Design the central piece of a 98 g hopping robot; ten a year. The datum is the middle of the circuit board's upper front edge, x to the tail.

- Board: 28.4 × 37 × 1 mm, parts hanging up to 2.3 mm below it and two capacitors up to 3 mm, at x 20.3, y ±11.2. Thread-forming 2.5 mm screws at x 2.2, y ±6.25 pass through the piece and hold in the front limb's tenon.
- Battery socket under the board: x 2 to 14, y -18.2 to -10.8, down to 7.1 below the datum, open to the front.
- USB-C plug from the rear, grip 12.35 × 6.5 mm, centred 2.9 above the datum.
- Front limb: flat top 6.7 below the datum, with a tenon 17.6 wide that rises to 3 below it and ends at x 4.8. M2 screw at x 15.
- Two leg modules, bolted from below against a face 3.4 below the datum: M3 at x 32, y ±18.2, M2 at y ±10.5. Above that face their inner sides stand at y ±22.5; below it they reach in to y ±7.5 and forward to x 28.8.

Landings put 20 N upward on a leg at x 57.7, or 10 N on the limb at x -38.

The piece is a tray with a crossbar behind it, printed solid in PC-ABS on its flat underside. The bar's ends and the lip over the tenon start 3.3 and 3.7 mm above the bed, and need support.

The bar is 4 mm thick and ends 3.2 mm behind the leg screws. A 20 N landing acts 22.5 mm behind that edge, so the screws see about 20 × 22.5 / 3.2 = 140 N. The M3 inserts therefore go in from the top, where their flanges bear on the bar. The smaller M2 inserts go in from below.

The tray's floor is 3.2 mm thick, because the limb's rear screw pulls on it and its insert is 3 mm long. Two small hollows for the capacitors go deeper. At the front a 2 mm lip lies between board and tenon. It is the weakest place, and wants a test.

A corner is cut away for the battery socket, with a 1.5 mm wall behind it. A 13 mm wide channel in the bar lets the USB plug's grip in. The grip reaches down to 6.5 / 2 - 2.9 = 0.35 mm below the datum. A floor at 0.4 would leave only 0.05 mm under it, and a board 0.1 mm thin would use that up. The floor therefore lies 0.6 below the datum, which leaves 0.25 mm, or 0.15 mm with such a board.

CAD program (OpenSCAD, mm):

```openscad
// Body. Tray under the board, with the crossbar that carries both legs.

$fn = 96;

SIDES = [-1, 1];
BOARD_W = 37;
BOARD_T = 1;
BOARD_SCREWS = [for (side = SIDES) [2.2, side * 6.25]];
M25_CLEAR = 2.7;
BODY_FRONT = -0.3;
BODY_L = 28.6;
BODY_BOTTOM = -6.7;
BODY_WALL = 1.5;
// room for the board's pins and parts, over a floor that bears the landings
WELL_FLOOR = -3.5;
WELL_FRONT = 6.5;
WELL_BAY = 11.5;
// two hollows in it, for the board's capacitors
BULK_X = 20.3;
BULK_Y = 11.2;
BULK_ROOM = [7.5, 4.2];
BULK_FLOOR = -4.3;
NOTCH_X = 14.1;
NOTCH_Y = -8.8;
BAR_REAR = 35.2;
BAR_TOP = 0.6;
BAR_SEAT = -3.4;
SLIT_W = 0.6;
LIP_UNDER = -3;
LIP_BLEND = 0.8;
USB_WAY_W = 13;
USB_WAY_FLOOR = -0.6;  // 0.25 under the plug's grip, as a thin board lets the plug down
INSERT_X = 32;
INSERT_Y = 18.2;
INSERT_HOLE = 3.9;
// M2
SMALL_INSERT_D = 3;
SMALL_INSERT_L = 3;
MELT_ROOM = 0.3;
FIT = 0.2;
LEAD_IN = 0.3;
ROOT_REAR = 4.8;
TAIL_X = 15;
HOLDER_Y = 22.5;
TONGUE_Y = 7.5;
TONGUE_SCREW_Y = 10.5;

half = BOARD_W / 2;
top = -BOARD_T;
inner = half - BODY_WALL;
rear = BODY_L - BODY_WALL;
step_x = NOTCH_X + BODY_WALL;
seat = ROOT_REAR + FIT;
eps = 0.01;

function both(size) = [-size / 2, size / 2];

// A box between three pairs of faces, each pair low to high.
module block(xs, ys, zs) {
    translate([xs[0], ys[0], zs[0]])
        cube([xs[1] - xs[0], ys[1] - ys[0], zs[1] - zs[0]]);
}

// An upright cylinder between two heights.
module peg(d, zs) {
    translate([0, 0, zs[0]])
        cylinder(d = d, h = zs[1] - zs[0]);
}

// A hole down from the origin, with a 45 degree lead-in at its mouth.
module lead_in_hole(d, depth) {
    peg(d, [-depth, eps]);
    translate([0, 0, -LEAD_IN])
        cylinder(d1 = d, d2 = d + 2 * (LEAD_IN + eps), h = LEAD_IN + eps);
}

module blank() {
    block([BODY_FRONT, BODY_L], both(BOARD_W), [BODY_BOTTOM, top]);
    block([BODY_L, BAR_REAR], both(2 * (HOLDER_Y - FIT)), [BAR_SEAT, BAR_TOP]);
    // ties the bar into the tray
    block([rear, BAR_REAR], both(BOARD_W), [BAR_SEAT, top]);
    block([BODY_L - eps, BAR_REAR], both(2 * (TONGUE_Y - FIT)), [BODY_BOTTOM, BAR_SEAT + eps]);
}

// For the battery socket; leaves a wall beside it, clear of the board's solder joints.
module socket_notch() {
    translate([0, 0, BODY_BOTTOM - eps])
        linear_extrude(top - BODY_BOTTOM + 2 * eps)
            polygon([
                [BODY_FRONT - eps, -half - eps],
                [NOTCH_X, -half - eps],
                [NOTCH_X, NOTCH_Y - BODY_WALL],
                [seat, NOTCH_Y - BODY_WALL],
                [seat, NOTCH_Y],
                [BODY_FRONT - eps, NOTCH_Y]
            ]);
}

// For the limb's tenon.
module tenon_room() {
    translate([0, FIT - NOTCH_Y, 0])
        rotate([90, 0, 0])
            linear_extrude(FIT - 2 * NOTCH_Y + eps)
                polygon([
                    [BODY_FRONT - eps, BODY_BOTTOM - eps],
                    [seat, BODY_BOTTOM - eps],
                    [seat, LIP_UNDER - LIP_BLEND],
                    [seat - LIP_BLEND, LIP_UNDER],
                    [BODY_FRONT - eps, LIP_UNDER]
                ]);
}

module well() {
    translate([0, 0, WELL_FLOOR])
        linear_extrude(top - WELL_FLOOR + eps)
            polygon([
                [WELL_FRONT, NOTCH_Y],
                [step_x, NOTCH_Y],
                [step_x, -inner],
                [rear, -inner],
                [rear, inner],
                [BODY_WALL, inner],
                [BODY_WALL, WELL_BAY],
                [WELL_FRONT, WELL_BAY]
            ]);
    for (side = SIDES)
        translate([BULK_X, side * BULK_Y, BULK_FLOOR])
            linear_extrude(WELL_FLOOR - BULK_FLOOR + eps)
                offset(r = 1) offset(delta = -1)
                    square(BULK_ROOM, center = true);
}

difference() {
    blank();
    block([BODY_L - eps, BAR_REAR + eps], both(USB_WAY_W), [USB_WAY_FLOOR, BAR_TOP + eps]);
    socket_notch();
    tenon_room();
    well();
    translate([TAIL_X, 0, BODY_BOTTOM])
        rotate([180, 0, 0])
            lead_in_hole(SMALL_INSERT_D, WELL_FLOOR - BODY_BOTTOM + eps);
    for (p = BOARD_SCREWS) {
        translate(p)
            peg(M25_CLEAR, [LIP_UNDER - eps, top + eps]);
        block([BODY_FRONT - eps, p[0]], [p[1] - SLIT_W / 2, p[1] + SLIT_W / 2], [LIP_UNDER - eps, top + eps]);
    }
    for (side = SIDES) {
        translate([INSERT_X, side * INSERT_Y, BAR_TOP])
            lead_in_hole(INSERT_HOLE, BAR_TOP - BAR_SEAT + eps);
        translate([INSERT_X, side * TONGUE_SCREW_Y, BAR_SEAT])
            rotate([180, 0, 0])
                lead_in_hole(SMALL_INSERT_D, SMALL_INSERT_L + MELT_ROOM);
    }
}
```
